- Upper of a toy robot's left boot. The robot sways over it while the boot stays flat.
- Datum: the floor point under the ankle; x outward, y to the heel, z up.
- Ankle pin: 2 × 12 mm steel along y at z 20. Two posts of the sole carry it from below at z 19, from 4 to 6.1 mm before and behind the middle. Their lips, out to 7.7 mm and up to z 21.2, stop its ends.
- Leg: a flat link, 4 mm thick and 8.2 mm wide, on that pin. Its tongue reaches down to z 2, between cheeks on the sole, and swings inside the boot. It may tilt 15° each way and must be stopped there.
- Sole: a plate 1.8 mm thick on the floor, x −14.9 to 22.0, y −33.6 to 23.9. Screws, 2.2 × 6.5, come up through bosses that end at z 6, at (4, −21) and (4, 15).
- The knee hangs at z 34 and rolls 8° with the body. The other ankle is 53 mm away.
- A child pulls the foot with 70 N.
- 200,000 a year; a chunky boot in black.

The pin must go in without a side hole in the boot. Two ribs inside the ankle have slots that open downward. With the leg put in from above, the pin is pushed up into the rear one and slid forward through the leg, and the sole's posts, just outside the ribs, carry its ends and keep it from sliding back. A pull on the boot then goes from rib to pin, not through the screws, and the tool needs no side core.

The slot in the top is the ankle's stop. At the collar's top, 8.2 mm above the pin, a link tilted by 15° needs 4.1/cos 15° + 8.2·tan 15° = 6.4 mm to each side, so the slot ends there. It is 4.2 mm wide, which also guides the link.

The boot is moulded in black ABS. Its walls are 1.8 mm, but the bumper makes them about 3.2 mm along the outside and 4.5 mm low on the toe. These places cool slowest and can show sink marks. Before the tool is cut, the hollow's toe wall must be made to stand upright, but for 1° of draft, from the rim to z 4.6; that leaves about 3.3 mm there. The boot is about 43 mm wide and 64 mm long, and narrows toward the collar at z 28.2, under the rolling knee. That taper is also the draft.

The lower rim ends at z 1.2, so only the sole touches the floor and the boot can't rock on its edge. Two 4.4 mm bosses take the screws.

The model, in build123d:

```python
"""Left foot."""

import math
from functools import cache
from build123d import *

WALL = 1.8
PLAY = 0.2
PILOT = 1.8
BOSS = 4.4
SIDES = (1, -1)
ANKLE_Z = 20
ANKLE_SWING = 15
LEG_T = 4
LEG_W = 8.2
SHOE_ROWS = [(1.2, -17, 24.2, -36.2, 26.2), (6, -16.7, 23.5, -33.6, 25), (12, -16, 22, -28.8, 22.8), (17, -15.2, 20.5, -23.6, 20.2),
             (21, -14.2, 18.6, -17.8, 17.6), (23, -12.4, 16.2, -13.4, 14.6)]
BUMPER_ROWS = [(4.6, -17.5, 25.2, -37.1, 23.5), (8, -17.1, 24.4, -34.2, 22.4), (12.5, -16.5, 23.3, -30, 20.6),
               (17, -15.6, 22, -25.2, 18.2), (22, -13.8, 19.7, -17.4, 14.6)]
SKIRT = (1.2, -17.7, 25.5, -37.5, 23.8)
SHOE_CORNERS = (7.5, 13.5, 6, 6)  # toe inside, toe outside, heel outside, heel inside
BUMPER_EDGE, TOE_CAP_Y = (17.3, 12.4), -25
COLLAR_R, COLLAR_Z, SOCK_R, SOCK_Z = 13.2, 25.8, 7.8, 28.2
SOLE_SCREWS, SOLE_SEAT_Z = [(4, -21), (4, 15)], 6
SHAFT_D = 2


def tan(degrees):
    return math.tan(math.radians(degrees))


def figure(points, r=0.0):
    """A polygon with round corners."""
    with BuildSketch() as s:
        turn = sum(a[0] * b[1] - a[1] * b[0] for a, b in zip(points, [*points[1:], points[0]]))
        Polygon(*(points if turn > 0 else points[::-1]), align=None)
        if r:
            fillet(s.vertices(), r)
    return s.face()


def oblong(x0, x1, z0, z1, r=0.0):
    return figure([(x0, z0), (x1, z0), (x1, z1), (x0, z1)], r)


def stadium(x, z, length, width, angle=0):
    with BuildSketch() as s:
        with Locations((x, z)):
            SlotOverall(length, width, rotation=angle)
    return s.face()


def upright(face, z0, z1, draft=0.0):
    """An outline in (x, y), drawn from z0 to z1; with draft it narrows on the way."""
    with BuildPart() as p:
        extrude(face if face.normal_at().Z > 0 else -face, abs(z1 - z0), taper=draft)
    return Pos(0, 0, z0) * (p.solid() if z1 > z0 else p.solid().mirror(Plane.XY))


def prism(face, y0, y1, draft=0.0):
    """The same for an outline in (x, z), drawn from y0 to y1."""
    return Plane.XZ * upright(face, -y0, -y1, draft)


def turned(at, *profile):
    """A round feature about the line along y through at = (x, z), from its (diameter, y) corners."""
    corners = [(0, profile[0][1]), *[(d / 2, y) for d, y in profile], (0, profile[-1][1])]
    return Pos(at[0], 0, at[1]) * Solid.revolve(figure(corners), 360, Axis.Y)


def evened(rows, count):
    """Rows at even steps, on curves that pass through the given ones and never overshoot them."""
    steps = [math.hypot(b[0] - a[0], max(abs(v - u) for u, v in zip(a[1:], b[1:]))) for a, b in zip(rows, rows[1:])]
    rates = [[(v - u) / h for u, v in zip(a, b)] for a, b, h in zip(rows, rows[1:], steps)]
    slopes = [rates[0], *([2 * p * q / (p + q) if p * q > 0 else 0 for p, q in zip(a, b)] for a, b in zip(rates, rates[1:])), rates[-1]]
    out = []
    for i in range(count):
        s, k = i * sum(steps) / (count - 1), 0
        while k < len(steps) - 1 and s > steps[k]:
            s, k = s - steps[k], k + 1
        t, h = s / steps[k], steps[k]
        out.append([(1 + 2 * t) * (1 - t) ** 2 * a + t * (1 - t) ** 2 * h * p + t * t * (3 - 2 * t) * b + t * t * (t - 1) * h * q
                    for a, b, p, q in zip(rows[k], rows[k + 1], slopes[k], slopes[k + 1])])
    return out


def inset(rows, wall, ways):
    """The rows of the surface that lies wall under the given one. ways: +1 for a size that grows inward, -1 for one that shrinks."""
    out = []
    for k, row in enumerate(rows):
        a, b = rows[max(k - 1, 0)], rows[min(k + 1, len(rows) - 1)]
        out.append([row[0], *(row[i] + way * wall * math.hypot(1, (b[i] - a[i]) / (b[0] - a[0])) for i, way in enumerate(ways, 1))])
    return out


def peg(at, *profile):
    """A round feature about the upright line through at = (x, y), from its (diameter, z) corners."""
    return Rot(-90, 0, 0) * turned(at, *[(d, -z) for d, z in profile])


def sole_outline(row, wall=0.0):
    z, x0, x1, y0, y1 = row
    with BuildSketch(Plane.XY.offset(z)) as s:
        Polygon((x0, y0), (x1, y0), (x1, y1), (x0, y1), align=None)
        for (x, y), r in zip(((x0, y0), (x1, y0), (x1, y1), (x0, y1)), SHOE_CORNERS):
            fillet(s.vertices().sort_by_distance((x, y, 0))[0], r - wall)
    return s.sketch.face()


@cache
def shoe(rows, wall=0.0):
    """A loft of round-cornered outlines from the sole up; with wall, the room inside it."""
    rows = evened(inset(rows, wall, (1, -1, 1, -1)), 7)
    body = Solid.make_loft([sole_outline(row, wall).outer_wire() for row in rows])
    return body.split(Plane.XY.offset(rows[-1][0] - wall), Keep.BOTTOM) if wall else body


def ankle_ribs():
    return [(s * (LEG_T / 2 + 0.12), s * (LEG_T / 2 + 1.85)) for s in SIDES]


@cache
def make_left_foot():
    """About the point on the floor under the ankle; x is the outside."""
    x, z = BUMPER_EDGE
    with BuildPart() as room:
        add(shoe(tuple(SHOE_ROWS), WALL))
        add([peg((0.7, 0), (2 * COLLAR_R - 2.8, 19), (2 * COLLAR_R - 3.6, COLLAR_Z - WALL)), peg((0, 0), (2 * SOCK_R - 3, 20), (2 * SOCK_R - 3.4, SOCK_Z - WALL))])
        add([peg(at, (BOSS, SOLE_SEAT_Z), (BOSS + 0.36, 24)) for at in SOLE_SCREWS], mode=Mode.SUBTRACT)
        add([upright(oblong(-7.2, 7.2, y0, y1), SOCK_Z, ANKLE_Z - 2, 0.55) for y0, y1 in ankle_ribs()], mode=Mode.SUBTRACT)  # the pin's saddles
    with BuildPart() as p:
        add(shoe(tuple(SHOE_ROWS)))
        bumper = shoe(tuple(BUMPER_ROWS)) + Solid.extrude_taper(sole_outline(SKIRT), (0, 0, BUMPER_ROWS[0][0] - SKIRT[0]), 2)
        instep = upright(oblong(-30, 0, TOE_CAP_Y, 40), 0, 14, -4)
        add(bumper - prism(figure([(-30, z), (x - 0.8, z), (x + 0.6, 30), (-30, 30)], 4.5), -50, 40) - instep)
        with BuildSketch(Plane.YZ.offset(1.6)):  # the tongue
            with BuildLine():
                curve = ThreePointArc((-26.4, 13.6), (-19.2, 21), (-11, 24.4))
                Polyline(curve @ 1, (-11, 13.6), curve @ 0)
            make_face()
        add(extrude(amount=9, both=True, mode=Mode.PRIVATE) & upright(oblong(-7.4, 10.6, -40, 0), 12, 26, 18))
        add([peg((0.7, 0), (2 * COLLAR_R + 1.4, 19.5), (2 * COLLAR_R, COLLAR_Z - 0.4), (2 * COLLAR_R - 0.9, COLLAR_Z)), peg((0, 0), (2 * SOCK_R + 0.2, 25), (2 * SOCK_R, SOCK_Z))])
        add(room.part, mode=Mode.SUBTRACT)
        reach = LEG_W / 2 / math.cos(math.radians(ANKLE_SWING)) + (SOCK_Z - ANKLE_Z) * tan(ANKLE_SWING)  # the slot's ends stop the ankle
        add(upright(oblong(-reach, reach, -(LEG_T + PLAY) / 2, (LEG_T + PLAY) / 2), 24, 30), mode=Mode.SUBTRACT)
        add(prism(stadium(0, ANKLE_Z - 2, 4 + SHAFT_D + 0.1, SHAFT_D + 0.1, 90), -4.2, 4.2), mode=Mode.SUBTRACT)
        add([peg(at, (2.6, SOLE_SEAT_Z - 0.1), (PILOT + 0.05, SOLE_SEAT_Z + 0.3), (PILOT - 0.15, top)) for at, top in zip(SOLE_SCREWS, (15.5, 15.5))], mode=Mode.SUBTRACT)
    return p.part


result = make_left_foot()
```
